This is the front of a toy robot's chest, 100,000 a year, for toddlers who chew and drop it. Measured from the shoulder axis at mid-width on the seam plane (x sideways, y rearward, z up), it meets the rear shell at y = 0 and the arms' flat faces at x = ±39, holds half of each 9 mm shoulder stub on that axis, and seats two leaf springs, 34 long and 3.8 wide, lying along y at x = ±34.1, z = -8.2. It also traps 24 × 19.6 mm necks of the head (top face at z = 20.3) and pelvis (bottom at z = -23.2), guides a 29 × 23.4 mm push button at x = -15.2, z = -2.6 whose flange rests at y = -18.6, frames a 25.4 mm lamp lens at x = 17.3, z = -2.6, and carries a circuit board with its front at y = -14 and screws at x = 3.4, z = 11.2 and -16.4; an arm pull draws a 16 mm wheel on the stub outward, with 155 N on this half.

Everything is laid in from behind, so the shell is one ABS injection moulding that draws along y, with 2.0 mm walls and 1.5° of draft on its sides. ABS takes drops, and colour in the melt cannot be chewed off.

The shoulder holes are 9.3 mm and split at the seam, so finished arms can be laid in. Their wall sees 155/(π × 8.1 × 2) = 3 MPa in shear at the edge of the wheel. Bending is far worse: over the 8 mm from there to the front corner, taken as a strip held at both ends, it is roughly 3 × 155 × 8/(π × 8.1 × 2²) = 37 MPa, and ABS yields near 40. That margin is thin, so the first mouldings need the arm pull; if the wall whitens or cracks, add 1.2 mm ribs inside it, from y = -9 to the front. A closed socket at the front of each spring channel holds the leaf upright while the shell is open.

A 1.2 mm frame behind the button's window guides it with 0.2 mm of play, and its end at y = -18.6 is the flange's seat. The lens hole is 25.7 mm. Raised rims surround both.

Four screw bosses stand 4.5 mm past the seam and butt on posts in the rear shell. A 0.9 mm lip closes the seam at the sides and, with 0.15 mm of slip in the rear shell's rebate, locates the halves.

The part in build123d (millimetres):

```python
"""Torso front."""

import math
from functools import cache
from itertools import accumulate
from build123d import *

FRONT, REAR = -1, 1  # the sign of y; head, torso, pelvis and legs part at y = 0
BOTH = (1, -1)
CUT, KEEP = Mode.SUBTRACT, Mode.INTERSECT
SHOULDER_Z = 100
EYE_Z = 150
WALL = 2.0
RIB = 1.2
RIB_DRAFT = 0.6
PLAY = 0.2
SLIP = 0.15
LIP_W, LIP_H = 0.9, 1.1
PILOT_D = 2.05
BOSS_D = 5.2
WELL_D = 5.5
TORSO_SCREWS = [(s * x, z) for x, z in ((30.6, 12.5), (32, -15)) for s in BOTH]
TORSO_BOSS_TOP = 4.5
POST_D = WELL_D + 2 * RIB
HALF_DEPTH, CROWN_R = 25, 150
HEAD_BOTTOM = -29.6
TORSO_HALF, TORSO_TOP, TORSO_BOTTOM = 38.8, 18.3, -23.2
TORSO_CROWN_Z, TORSO_EDGE_R, TORSO_DRAFT = -12, 4, 1.5
RIVET_D, RIVET_H = 4.6, 1.4
TORSO_RIVETS = [(s * x, z) for x, z in ((33.2, 11.6), (28.8, -16.4)) for s in BOTH]
SCOOPS = [(24.8, 23, -12), (-33, 31, -17)]  # the collar and belt scoops of the chest: z of the centre, diameter, y where they end
NECK_HALF, NECK_DEPTH, NECK_TOP = 27, 15, EYE_Z + HEAD_BOTTOM - SHOULDER_Z - 0.1
SPIGOT_HALF = 12
SPIGOT_DEPTH = 9.8
NECK_GUSSET_X, NECK_GUSSET_H = 15.8, 6
STUB_HOLE_D = 9.3
STUB_L = 2.6
WHEEL_T = 4.2
PAWL_L = 34
PAWL_W = 3.8
PAWL_END_T = 1.2
PAWL_GRIP = 2
PAWL_AT = 8.2
PAWL_FLOOR = [(6.5, 2.85), (12, 2), (PAWL_L / 2 - PAWL_GRIP, PAWL_END_T), (PAWL_L / 2 + PLAY, PAWL_END_T)]  # of its channel: from the seam, from the leaf's face
PAWL_MOUTH = {FRONT: (3.3, PAWL_W / 2 + 0.3), REAR: (4.2, PAWL_W / 2 + 0.6)}  # depth and half width; the rear one is a funnel
PAWL_HOOD_Y = -6  # from here down the front channel is a closed socket
BUTTON_AT = (-15.2, -2.6)
BUTTON_W = 29
BUTTON_H = 23.4
BUTTON_R = 3.8
BUTTON_SEAT_Y = -18.6
LENS_AT = (17.3, -2.6)
LENS_D = 25.4
BOARD_Y = -14
BOARD_SCREWS = [(3.4, 11.2), (3.4, -16.4)]
BAY_Z = (-15.9, 5.9)
BAY_FLOOR = 7.7
BAY_WALL = 1.4
PLATE_X = 24.6
DOOR_BOX = (-27.3, 27.3, -17.3, 7.4)
DOOR_T = 1.6
DOOR_SCREW_Z = 10.9
DOOR_CUP_D = 7.6
DOOR_SEAT_Y = 19.4
SWITCH_AT = (14.8, DOOR_SCREW_Z)
SWITCH_Y = 17.2
SWITCH_BOX = (8.6, 3.7, 3.6)
RETAINER_Y = SWITCH_Y - SWITCH_BOX[2]
RETAINER_W = 6.4
RETAINER_SCREWS = [(SWITCH_AT[0] + s * 8.2, DOOR_SCREW_Z) for s in BOTH]
NUT_AF = 5
SHOULDER_X = 39
FULL = [(0, 0), (0.008, 0.85), (0.14, 1.15), (0.86, 1.15), (0.992, 0.85), (1, 0)]


def pull(sketch, y0, y1, taper=RIB_DRAFT, mode=Mode.ADD):
    """Extrudes a sketch of x and z from y0 to y1, narrowing by the draft."""
    for face in sketch.faces():
        face = Plane.XZ.offset(-y0) * face
        extrude(face if face.normal_at().Y * (y1 - y0) > 0 else -face, abs(y1 - y0), taper=taper, mode=mode)


def oblong(x0, x1, z0, z1, r=0.0):
    with BuildSketch() as sketch, Locations(((x0 + x1) / 2, (z0 + z1) / 2)):
        RectangleRounded(abs(x1 - x0), abs(z1 - z0), r) if r else Rectangle(abs(x1 - x0), abs(z1 - z0))
    return sketch.sketch


def block(x0, x1, z0, z1, y0, y1, r=0.0, taper=RIB_DRAFT, mode=Mode.ADD):
    """A rib or pocket that has these sizes at y0, and narrows toward y1 (widens, with a negative taper)."""
    if taper < 0:
        grow = -abs(y1 - y0) * math.tan(math.radians(taper))
        (x0, x1), (z0, z1) = sorted((x0, x1)), sorted((z0, z1))
        x0, x1, z0, z1, y0, y1, r, taper = x0 - grow, x1 + grow, z0 - grow, z1 + grow, y1, y0, r and r + grow, -taper
    pull(oblong(x0, x1, z0, z1, r), y0, y1, taper, mode)


def cone(start, way, d, length, taper):
    plane, tip = Plane(start, z_dir=way), d / 2 - length * math.tan(math.radians(taper))
    return Solid.make_cone(d / 2, tip, length, plane) if taper else Solid.make_cylinder(d / 2, length, plane)


def peg(start, way, d, length, taper=0.0, mode=Mode.ADD):
    """A round post or hole that is d across at its start."""
    add(cone(start, way, d, length, taper), mode=mode)


def rods(places, d, y0, y1, taper=RIB_DRAFT, mode=Mode.ADD):
    """Round posts or holes along y at places (x, z), d across at y0."""
    add([cone((x, y0, z), (0, y1 - y0, 0), d, abs(y1 - y0), taper) for x, z in places], mode=mode)


def rod(x, z, d, y0, y1, taper=RIB_DRAFT, mode=Mode.ADD):
    rods([(x, z)], d, y0, y1, taper, mode)


def bumps(planes, d, h):
    """A rivet head on each plane; its foot is buried."""
    r = (d * d / 4 + h * h) / (2 * h)
    add([Solid.make_sphere(r, plane.offset(h - r), angle1=0) for plane in planes])


def half_space(side, mode=KEEP):
    with Locations((0, side * 100, 0)):
        Box(400, 200, 400, mode=mode)


def face_y(x, z, crown_z, inset=0.0):
    """How far the crown of head or torso stands from the seam at x, z."""
    return HALF_DEPTH - CROWN_R + math.sqrt((CROWN_R - inset) ** 2 - x * x - (z - crown_z) ** 2)


def face_plane(x, z, crown_z, lift=0.0):
    """The plane that touches the front crown at x, z."""
    point = Vector(x, -face_y(x, z, crown_z), z)
    normal = (point - Vector(0, CROWN_R - HALF_DEPTH, crown_z)).normalized()
    return Plane(point + normal * lift, x_dir=Vector(0, 0, 1).cross(normal), z_dir=normal)


def crown(crown_z, side, inset, mode):
    with Locations((0, side * (HALF_DEPTH - CROWN_R), crown_z)):
        Sphere(CROWN_R - inset, mode=mode)


def even(rows, count):
    """Rows at even steps, on curves that pass through the given ones and never overshoot them."""
    steps = [math.hypot(b[0] - a[0], max(abs(v - u) for u, v in zip(a[1:], b[1:]))) for a, b in zip(rows, rows[1:])]
    rates = [[(v - u) / h for u, v in zip(a, b)] for a, b, h in zip(rows, rows[1:], steps)]
    slopes = [rates[0], *([2 * p * q / (p + q) if p * q > 0 else 0 for p, q in zip(a, b)] for a, b in zip(rates, rates[1:])), rates[-1]]
    starts, out = [0, *accumulate(steps)], []
    for i in range(count):
        s = starts[-1] * i / (count - 1)
        k = max(j for j in range(len(steps)) if starts[j] <= s)
        t, h = (s - starts[k]) / steps[k], steps[k]
        out.append([(1 + 2 * t) * (1 - t) ** 2 * a + t * (1 - t) ** 2 * h * p + t * t * (3 - 2 * t) * b + t * t * (t - 1) * h * q
                    for a, b, p, q in zip(rows[k], rows[k + 1], slopes[k], slopes[k + 1])])
    return out


def stack(rows, outline, side, count, at=Plane.XY):
    """Half of a smooth body, lofted upward through rows of z, x0, x1 and depth."""
    unit = Edge.make_bezier(*outline)
    deepest, past, sections = max((unit @ (k / 50)).Y for k in range(51)), 0.3, []
    for z, x0, x1, depth in even(rows, count):
        points = [Vector(x0 + u * (x1 - x0), side * (v / deepest * (depth + past) - past), z) for u, v in outline]
        sections.append(at * Wire([Edge.make_bezier(*points), Edge.make_line(points[-1], points[0])]))
    with BuildPart() as half:
        add(Solid.make_loft(sections))
        half_space(side)
    return half.part


def rounded_outline(edges, corners, inset):
    """An outline from its middle and +x edges, mirrored, with its corners rounded."""
    with BuildSketch() as sketch:
        add(Face(Wire([*edges, *(e.mirror(Plane.YZ) for e in edges if abs(e.center().X) > 1)])))
        for (x, z), r in corners:
            fillet([sketch.vertices().sort_by_distance((s * x, z, 0))[0] for s in BOTH], r)
        if inset:
            offset(amount=-inset)
    return sketch.sketch


@cache
def pillow(outline, crown_z, edge_r, draft, side, inset):
    with BuildPart() as half:
        pull(outline(inset), 0, side * (HALF_DEPTH + 1), draft)
        crown(crown_z, side, inset, KEEP)
        fillet(half.faces().filter_by(GeomType.SPHERE)[0].edges(), edge_r - inset)
    return half.part


def lip(outline, side, gap):
    """The tongue on a front shell, or the rebate for it in a rear shell; it leaves out the middle."""
    clear, relief = (SLIP, 1.2) if side == REAR else (0, 0)
    with BuildPart() as ring:
        pull(outline(WALL - LIP_W - clear), 0, LIP_H + clear, 0)
        pull(outline(WALL + relief), -1, 3, 0, CUT)
        block(clear - gap, gap - clear, -50, 50, -1, 3, taper=0, mode=CUT)
    return ring.part


def pilots(places, top, floor):
    """Pilot holes for tapping screws, cored down to floor(x, z)."""
    add([cone((x, top, z), (0, floor(x, z) - top, 0), PILOT_D, abs(floor(x, z) - top), 0.5) for x, z in places], mode=CUT)


def pawl_block(place, side, mouth, half=PAWL_W / 2 + SLIP + RIB):
    """Takes the walls of a pawl's channel out of a shell's room."""
    with BuildPart() as walls:
        block(0.6 if side == FRONT else 0.2, PAWL_MOUTH[side][0] + 0.9, -half, half, side * mouth, side * 27, taper=-RIB_DRAFT)
        if side == FRONT:
            block(-SLIP - RIB, 2.4, -PAWL_W / 2 - RIB, PAWL_W / 2 + RIB, PAWL_HOOD_Y, -27, 1, -RIB_DRAFT)
    add(place * walls.part, mode=CUT)


def pawl_pocket(place, side, mouth):
    """The front channel holds the leaf upright while the shells are open, and the rear one gathers its tip. The floor clears the bent leaf."""
    end, lean = PAWL_FLOOR[-1][0], math.tan(math.radians(0.5))
    rows = [(mouth, *PAWL_MOUTH[side]), *((y, deep, PAWL_W / 2 + SLIP + (end - y) * lean) for y, deep in PAWL_FLOOR if y > mouth + 1.5)]
    near = -0.1 if side == FRONT else -0.5
    sections = [Plane.XZ.offset(-side * y) * oblong(near - (end - y) * lean, deep, -half, half).wire() for y, deep, half in rows]
    add(place * Solid.make_loft(sections, ruled=True), mode=CUT)


SHOULDER_PAWLS = [Location((s * (SHOULDER_X - STUB_L - WHEEL_T + PAWL_W / 2), 0, -PAWL_AT), (0, 90, 0)) for s in BOTH]
LIMB_MOUTH_Y = {FRONT: 0, REAR: TORSO_BOSS_TOP}  # how far from the seam the channels begin


def spigot(side, z0, z1, inset=0.0, mode=Mode.ADD):
    block(inset - SPIGOT_HALF, SPIGOT_HALF - inset, z0, z1, 0, side * (SPIGOT_DEPTH - inset), mode=mode)


@cache
def torso_outline(inset):
    top, waist, low = (TORSO_HALF, 16), (TORSO_HALF, -16.8), (29, -21.1)
    with BuildLine() as line:
        ThreePointArc((-top[0], top[1]), (0, TORSO_TOP), top)
        Polyline(top, waist, low)
        ThreePointArc(low, (0, TORSO_BOTTOM), (-low[0], low[1]))
    return rounded_outline(line.edges(), [(top, 6), (waist, 7), (low, 20)], inset)


def torso_body(side, inset=0.0):
    return pillow(torso_outline, TORSO_CROWN_Z, TORSO_EDGE_R, TORSO_DRAFT, side, inset)


def neck(side, inset=0.0):
    w, d = NECK_HALF - inset, NECK_DEPTH - inset
    with BuildPart() as part:
        add(stack([(13 - inset, -w, w, d), (NECK_TOP + 1, -w, w, d)], FULL, side, 2))
        block(-30, 30, 10, NECK_TOP - inset, 0, side * 20, mode=KEEP)
    return part.part


def button_box(grow=0.0):
    x, z = BUTTON_AT
    return x - BUTTON_W / 2 - grow, x + BUTTON_W / 2 + grow, z - BUTTON_H / 2 - grow, z + BUTTON_H / 2 + grow


def door_outline(grow):
    x0, x1, z0, z1 = DOOR_BOX
    with BuildSketch() as sketch:
        add(oblong(x0 - grow, x1 + grow, z0 - grow, z1 + grow, 2 + grow))
        with Locations((0, DOOR_SCREW_Z - 2)):
            SlotCenterToCenter(4, DOOR_CUP_D + 2 * grow, rotation=90)
    return sketch.sketch


def door_slab(grow, depth):
    """The door's outline, from outside down to a depth under the back."""
    with BuildPart() as part:
        pull(door_outline(grow), 15, 27, 0)
        crown(TORSO_CROWN_Z, REAR, depth, CUT)
    return part.part


def bay(grow, mode):
    """The battery bay with its walls grown to this thickness."""
    half = PLATE_X + 0.6 + grow
    block(-half, half, BAY_Z[0] - grow, BAY_Z[1] + grow, BAY_FLOOR - grow, 27, 0, -RIB_DRAFT, mode)


def switch_box(w, h):
    return SWITCH_AT[0] - w / 2, SWITCH_AT[0] + w / 2, SWITCH_AT[1] - h / 2, SWITCH_AT[1] + h / 2


@cache
def torso_shell(side):
    """What both halves of the torso have: neck, bosses, and the seats of head, pelvis, arms and pawls."""
    with BuildPart() as room:
        add(torso_body(side, WALL))
        add(neck(side, WALL))
        for place in SHOULDER_PAWLS:
            pawl_block(place, side, LIMB_MOUTH_Y[side])
        for s in BOTH:
            foot = DOOR_SCREW_Z + RETAINER_W / 2 + 0.4 if (side, s) == (REAR, 1) else NECK_TOP - WALL - NECK_GUSSET_H
            block(s * NECK_GUSSET_X - RIB / 2, s * NECK_GUSSET_X + RIB / 2, foot, NECK_TOP, 0, side * 27, taper=-RIB_DRAFT, mode=CUT)
        if side == FRONT:
            rods(TORSO_SCREWS, BOSS_D + 0.1, 0, -27, -RIB_DRAFT, CUT)
            rods(BOARD_SCREWS, BOSS_D, BOARD_Y, -27, -RIB_DRAFT, CUT)
            block(*button_box(PLAY + RIB), BUTTON_SEAT_Y, -27, BUTTON_R + PLAY + RIB, -RIB_DRAFT, CUT)
        else:
            rods(TORSO_SCREWS, POST_D, TORSO_BOSS_TOP, 27, -RIB_DRAFT, CUT)
            bay(BAY_WALL, CUT)
            add(door_slab(1.6, DOOR_T + BAY_WALL), mode=CUT)
            rod(0, DOOR_SCREW_Z, DOOR_CUP_D + 2.8, DOOR_SEAT_Y - RIB, 27, -RIB_DRAFT, CUT)
            rod(0, DOOR_SCREW_Z, NUT_AF + 3.2, RETAINER_Y, DOOR_SEAT_Y, -1, CUT)
            x0, x1, _, _ = switch_box(SWITCH_BOX[0] + 2 * (SLIP + RIB), 0)
            block(x0, x1, BAY_Z[1] + 1, TORSO_TOP - 1.5, RETAINER_Y, 27, taper=-RIB_DRAFT, mode=CUT)
            rods(RETAINER_SCREWS, BOSS_D, RETAINER_Y, 27, -RIB_DRAFT, CUT)
            block(3, TORSO_SCREWS[0][0] - 3, DOOR_SCREW_Z - 1.4, DOOR_SCREW_Z + 1.8, RETAINER_Y + 0.3, 27, taper=-RIB_DRAFT, mode=CUT)
            for x, z in RETAINER_SCREWS:
                block(x - 1.2, x + 1.2, BAY_Z[1] + 1, z, RETAINER_Y + 0.3, 27, taper=-RIB_DRAFT, mode=CUT)
    with BuildPart() as shell:
        add(torso_body(side))
        if side == FRONT:
            add(chest_scoops(), mode=CUT)
            add(chest_rims())
        add(neck(side))
        add(room.part, mode=CUT)
        add(lip(torso_outline, side, 28), mode=Mode.ADD if side == FRONT else CUT)
        spigot(side, NECK_TOP - 3, NECK_TOP + 1, -SLIP, CUT)
        spigot(side, TORSO_BOTTOM - 1, TORSO_BOTTOM + 3.4, -SLIP, CUT)
        for s in BOTH:
            peg((s * (TORSO_HALF - 3), 0, 0), (s, 0, 0), STUB_HOLE_D, 4, mode=CUT)
        for place in SHOULDER_PAWLS:
            pawl_pocket(place, side, LIMB_MOUTH_Y[side])
    return shell.part


def chest_scoops():
    with BuildPart() as part:
        for z, d, end in SCOOPS:
            rod(0, z, d, -30, end, 1)
        for z in (14.6, 16):
            block(-12, 12, z - 0.3, z + 0.3, -31, -15, taper=0, mode=CUT)
        add(torso_body(FRONT, 0.5), mode=CUT)
    return part.part


def chest_rims():
    with BuildPart() as part:
        block(*button_box(1.5), -27, -19, BUTTON_R + 1.5, -3)
        rod(*LENS_AT, LENS_D + 3, -27, -19, -3)
        crown(TORSO_CROWN_Z, FRONT, -0.9, KEEP)
        fillet([e for f in part.faces().filter_by(GeomType.SPHERE) for e in f.edges()], 0.6)
    return part.part


@cache
def make_torso_front():
    with BuildPart() as part:
        add(torso_shell(FRONT))
        bumps([face_plane(x, z, TORSO_CROWN_Z) for x, z in TORSO_RIVETS], RIVET_D, RIVET_H)
        rods(TORSO_SCREWS, BOSS_D + 0.1, 0, TORSO_BOSS_TOP)
        block(*button_box(PLAY), BUTTON_SEAT_Y + 0.5, -28, BUTTON_R + PLAY, -0.5, CUT)
        rod(*LENS_AT, LENS_D + 0.3, -17.5, -28, 0, CUT)
        pilots(TORSO_SCREWS, TORSO_BOSS_TOP, lambda x, z: -15.5)
        pilots(BOARD_SCREWS, BOARD_Y, lambda x, z: BOARD_Y - 7.4)
    return part.part


result = make_torso_front()
```
